- Sliding jaw of a gripper: carries a finger, is driven by a wedge, and holds an adjustable switch dog. 3,000 a year.
- Datum: centre of the housing's underside, jaw closed, X outward, Z up. Travel 6 mm along X.
- Guide: T-slot, neck 14 wide, crossbar 20 wide from Z 6 to 13.
- Wedge wing: 45 degrees, 2.94 thick, 10.5 wide, on a 4 mm web. Its faces cross Z 0 at X -1.20 and 2.96; the groove behind it is 4.4 wide. It pulls with up to 620 N.
- Finger: seats at Z -1, on M4 screws and 6 mm sleeves at X 14 and 27. The screws reach Z 6. Up to 310 N outward, 32.5 mm below the seat.
- Cover sheet: upper face at Z 0, out to X 9.5.
- Dog: 6 long, 6.9 wide, 5.8 high, on an M2 x 16 screw along X at Z 10; needs 7 mm of adjustment and an open top.
- Greased; five million cycles.

Five million cycles on plain slides call for a hard, ground surface, so this is 16MnCr5, milled soft, then case-hardened and ground.

The crossbar does the guiding, at 19.94 x 6.94 mm. The neck runs 0.3 mm clear a side and needs no accuracy.

The slanted T-slot is 3 mm between its faces, 11.1 mm wide, with a 5.4 mm neck for the web. That leaves a hook 3.9 mm thick to be pulled. The neck leaves only 1.15 mm of wall beside the slot, so most of the pull must run up into the crossbar, where the wall is 4.4 mm. The slot's mouth is cut back so that the hook ends in a land and not a feather edge.

The dog's pocket is 13 mm long, its own 6 plus 7 of travel. Its floor at Z 7 stays 1 mm above the finger screws. The inner end steps up to Z 0.3 to pass over the cover sheet.

The part in CadQuery (millimetres):

```python
"""Base jaw."""

import math
import cadquery as cq

STROKE = 6  # of the piston and of each jaw
EDGE = 0.3  # edge breaks and lead-ins
PLAY = 0.06  # across a ground sliding fit; the hard coat on the aluminium housing takes 0.025 of it
CLEAR = 0.3  # between milled faces that pass each other
DRILL_POINT = 140
PITCH = {2: 0.4, 2.5: 0.45, 3: 0.5, 4: 0.7, 5: 0.8}  # ISO metric coarse
NECK_W, BAR_W, LIP_Z, ROOF_Z = 14, 20, 6, 13  # T-slot
SLANT = math.sqrt(2)
WING_T = 3
HOOK_T = 3.9
PUSH_X = 3  # the face that opens the jaw
PULL_X = PUSH_X - WING_T * SLANT  # the face that closes it
HOOK_X = PULL_X - HOOK_T * SLANT  # the back of the jaw's hook
WING_SLOT_W = 11.1
WEB_SLOT_W = 5.4
JAW_IN_X, JAW_PAD_X, JAW_OUT_X = 1, 10, 32
JAW_FACE_Z, JAW_STEP_Z, JAW_CHAMFER, NECK_R = -1, CLEAR, 0.5, 0.5
JAW_NECK_Y, JAW_BAR_Y = NECK_W / 2 - CLEAR, (BAR_W - PLAY) / 2  # the ground crossbar guides, the neck runs clear
JAW_LOW_Z, JAW_TOP_Z = LIP_Z + PLAY / 2, ROOF_Z - PLAY / 2
MOUTH_X, MOUTH_Z = 3.8, 2.6  # the slanted slot's mouth is cut back, so that lip and hooks end in lands
INNER_SCREW_X, OUTER_SCREW_X, JAW_THREAD = 14, 27, 8.1  # finger side: 2 x M4, 13 apart
SLEEVE_D = 6
SLEEVE_SUNK = 2.5
DOG_TRAVEL = STROKE + 1  # the set point goes from 0.5 before closed to 0.5 beyond open
DOG_L = 6
DOG_W = 6.9
DOG_CHAMFER = 1
DOG_PLAY = 0.1
DOG_WALL_X = JAW_OUT_X - 1.5
DOG_SLOT_X, DOG_SLOT_W, DOG_SLOT_Z, DOG_SLOT_R = DOG_WALL_X - DOG_L - DOG_TRAVEL, DOG_W + DOG_PLAY, 7, DOG_CHAMFER + DOG_PLAY / 2
DOG_SCREW_L, DOG_HOLE_D = 16, 2.2
DOG_HOLE_DEPTH = DOG_SCREW_L + 0.5
DOG_Z = (DOG_SLOT_Z + ROOF_Z) / 2
FINGER_SCREWS = [(INNER_SCREW_X, 0), (OUTER_SCREW_X, 0)]


def core_d(thread):
    return thread - PITCH[thread]


def core_depth(thread, length):
    """How deep a blind thread is drilled."""
    return length + 1.6 * PITCH[thread]


def point_h(d):
    return d / 2 / math.tan(math.radians(DRILL_POINT / 2))


def turned(*outline):
    """A solid of revolution about Z, from (diameter, z) corners."""
    return (
        cq.Workplane("XZ")
        .polyline([(d / 2, z) for d, z in outline])
        .close()
        .revolve(360, (0, 0, 0), (0, 1, 0))
    )


def band(inner, outer, low, high):
    """The (x, z) corners of a strip between two 45 degree faces."""
    return [(inner + low, low), (outer + low, low), (outer + high, high), (inner + high, high)]


def both_sides(half):
    """An outline from its half on the plus side."""
    return half + [(-u, v) for u, v in reversed(half)]


jaw = (
    cq.Workplane("YZ")
    .polyline(both_sides([(JAW_NECK_Y, JAW_FACE_Z), (JAW_NECK_Y, JAW_LOW_Z), (JAW_BAR_Y, JAW_LOW_Z),
                          (JAW_BAR_Y, JAW_TOP_Z - JAW_CHAMFER), (JAW_BAR_Y - JAW_CHAMFER, JAW_TOP_Z)]))
    .close()
    .extrude(JAW_OUT_X)
    .edges("|X")
    .edges(cq.selectors.BoxSelector((0, -JAW_NECK_Y - 1, JAW_LOW_Z - 1), (JAW_OUT_X, JAW_NECK_Y + 1, JAW_LOW_Z + 1)))
    .fillet(NECK_R)
)
outline = (
    cq.Workplane("XY", origin=((JAW_IN_X + JAW_OUT_X) / 2, 0, 0))
    .box(JAW_OUT_X - JAW_IN_X, 2 * JAW_BAR_Y, 2 * ROOF_Z)
    .edges("|Z")
    .chamfer(JAW_CHAMFER)
)
jaw = jaw.intersect(outline)

# The step that runs over the cover sheet
jaw = jaw.cut(
    cq.Workplane("XY", origin=(0, 0, JAW_STEP_Z - ROOF_Z))
    .box(2 * JAW_PAD_X, BAR_W, ROOF_Z, centered=(True, True, False))
)

# The back of the hook, and the slanted T-slot for the wedge's web and wing
for inner, outer, width in ((HOOK_X - ROOF_Z, HOOK_X, BAR_W), (HOOK_X, PULL_X, WEB_SLOT_W), (PULL_X, PUSH_X, WING_SLOT_W)):
    jaw = jaw.cut(
        cq.Workplane("XZ")
        .polyline(band(inner, outer, JAW_FACE_Z, ROOF_Z))
        .close()
        .extrude(width / 2, both=True)
    )
jaw = jaw.cut(
    cq.Workplane("XY", origin=(0, 0, MOUTH_Z - ROOF_Z))
    .box(2 * MOUTH_X, BAR_W, ROOF_Z, centered=(True, True, False))
)

# Pocket for the trip dog, and the bearings of its screw
jaw = jaw.cut(
    cq.Workplane("XY", origin=((DOG_SLOT_X + DOG_WALL_X) / 2, 0, DOG_SLOT_Z))
    .rect(DOG_WALL_X - DOG_SLOT_X, DOG_SLOT_W)
    .extrude(ROOF_Z)
    .edges("|Z")
    .fillet(DOG_SLOT_R)
)
dog_hole = turned(
    (0, 0),
    (DOG_HOLE_D + 2 * EDGE, 0),
    (DOG_HOLE_D, -EDGE),
    (DOG_HOLE_D, -DOG_HOLE_DEPTH),
    (0, -DOG_HOLE_DEPTH - point_h(DOG_HOLE_D)),
)
jaw = jaw.cut(dog_hole.rotate((0, 0, 0), (0, 1, 0), 90).translate((JAW_OUT_X, 0, DOG_Z)))

# Finger screws: sleeve seat, thread and core hole
core, depth = core_d(4), core_depth(4, JAW_THREAD)
finger_hole = turned(
    (0, 0),
    (SLEEVE_D + 2 * EDGE, 0),
    (SLEEVE_D, -EDGE),
    (SLEEVE_D, -SLEEVE_SUNK),
    (4, -SLEEVE_SUNK),
    (4, -JAW_THREAD),
    (core, -JAW_THREAD),
    (core, -depth),
    (0, -depth - point_h(core)),
).rotate((0, 0, 0), (1, 0, 0), 180)
for x, y in FINGER_SCREWS:
    jaw = jaw.cut(finger_hole.translate((x, y, JAW_FACE_Z)))

result = jaw
```
